Two of these stand upright on a racing quadcopter's deck, 29 mm apart, and guard its electronics when it tumbles. Make it one part for both sides, 600 a year. Datum: craft centre at deck level, x forward, h up.

M3 screws enter from below at x = 34, -34 and -72. M4 cross screws pass at (26, 28) and (-64, 27.8). Printed mounts inside key into the plate around (42, 15) and (-47, 16). Motor sockets, 11.6 wide and 6 high, pass through at deck level at x = ±45. A 2.8 mm antenna passes at (-36, 27.3). Circuit boards and their screws reach into the plate's thickness between x = ±19, up to h = 21.5.

The rear propeller sweeps 88.9 mm round a shaft at x = -108.5, 87 mm outside the plate's outer face, between h = 18 and 25. The camera in front looks 44 degrees up.

This is the crash guard, so I choose 6061-T6, laser-cut from 8 mm plate and faced to 7 mm. The thickness comes from the foot: M3 threads 9 mm deep leave 2 mm of metal on each side.

A window 57 mm wide and up to 23 mm high, open at the foot, clears the boards. Above its highest point a bar about 13 mm deep remains. The tail is cut back in a fork, so the propeller passes with 2.9 mm to spare at its lower edge. The front slopes at 46 degrees, square to the camera's view.

Two rounded openings, 10.6 by 10.4 mm and 17.4 by 11 mm, take the mounts' tabs. The socket notches have 0.3 mm clearance. Every edge on both faces has a 0.5 mm chamfer, which leads tabs and sockets in and lets the plate serve either side.

CAD program (build123d, mm):

```python
"""Side plate. Lies flat. It is chamfered on both faces, so that it serves either side and leads the tabs, sockets and aerial in."""

from math import cos, radians, sin
from build123d import *

M3_CORE = 2.5
M4_CLEAR = 4.3
SIDE_T = 7
TAIL, CROWN, BROW = (-84.5, 35), (33.5, 37.2), (37.3, 36)
FACE_SLOPE = 46
FACE_L = 26.6
CHIN = (BROW[0] + FACE_L * cos(radians(FACE_SLOPE)), BROW[1] - FACE_L * sin(radians(FACE_SLOPE)))
TOE, HEEL = 57.5, -82.5
FORK = [(TAIL[0], 32.6, 0), (-69.8, 30.6, 4), (HEEL, 14.4, 2)]
WINDOW_X = 28.6
WINDOW = [(-WINDOW_X, 18.3, 3), (-25.3, 21.9, 3), (-4, 23, 0), (20.5, 22.4, 3), (WINDOW_X, 14.5, 3)]
CORNER_R, EDGE_BREAK = 2.2, 0.5
PLUG_X = 45
PLUG_W = 11.6
PLUG_H = 6
NOTCH_FIT = 0.3
FRONT_KEY, REAR_KEY = (42.2, 15.3, 10.6, 10.4), (-46.6, 15.8, 17.4, 11)  # openings for the prints' tabs: x, height, length, depth
SPACERS = [(26, 28), (-64, 27.8)]
AERIAL_AT, SPARE_AT, AERIAL_HOLE = (-36, 27.3), (-57.3, 27.3), 3
FOOT_X, FOOT_TAP, FOOT_DRILL = [34, -34, -72], 9, 11  # M3 in the side plate's foot
STANDING = (Align.CENTER, Align.CENTER, Align.MIN)


def round_corners(face, corners):
    for x, y, radius in corners:
        if radius:
            face = face.fillet_2d(radius, [face.vertices().sort_by_distance((x, y, 0))[0]])
    return face


def rounded(corners):
    """A face through corners (x, y, radius)."""
    face = Face(Wire.make_polygon([(x, y, 0) for x, y, _ in corners]))
    return round_corners(face if face.normal_at().Z > 0 else Face(Wire.make_polygon([(x, y, 0) for x, y, _ in corners[::-1]])), corners)


def side_outline():
    """y is the height above the top plate."""
    def notch(x):
        half, high = PLUG_W / 2 + NOTCH_FIT, PLUG_H + NOTCH_FIT
        return [(x - half, 0, 0), (x - half, high, CORNER_R), (x + half, high, CORNER_R), (x + half, 0, 0)]

    foot = [(HEEL, 0, 0), *notch(-PLUG_X), (-WINDOW_X, 0, 0), *WINDOW, (WINDOW_X, 0, 0), *notch(PLUG_X), (TOE, 0, 0)]
    with BuildSketch() as outline:
        add(rounded(foot + [(*p, 0) for p in (CHIN, BROW, CROWN, TAIL)] + FORK))
        for x, h, length, depth in (FRONT_KEY, REAR_KEY):
            with Locations((x, h)):
                RectangleRounded(length, depth, CORNER_R, mode=Mode.SUBTRACT)
    return outline.face()


with BuildPart() as plate:
    extrude(side_outline(), SIDE_T, dir=(0, 0, 1))
    with Locations(*SPACERS):
        Hole(M4_CLEAR / 2)
    with Locations(AERIAL_AT, SPARE_AT):
        Hole(AERIAL_HOLE / 2)
    chamfer(plate.faces().filter_by(Axis.Z).edges(), EDGE_BREAK)
    with Locations(*[Plane((x, 0, SIDE_T / 2), z_dir=(0, 1, 0)) for x in FOOT_X]):
        Cylinder(3 / 2, FOOT_TAP, align=STANDING, mode=Mode.SUBTRACT)
        Cylinder(M3_CORE / 2, FOOT_DRILL, align=STANDING, mode=Mode.SUBTRACT)

result = plate.part
```
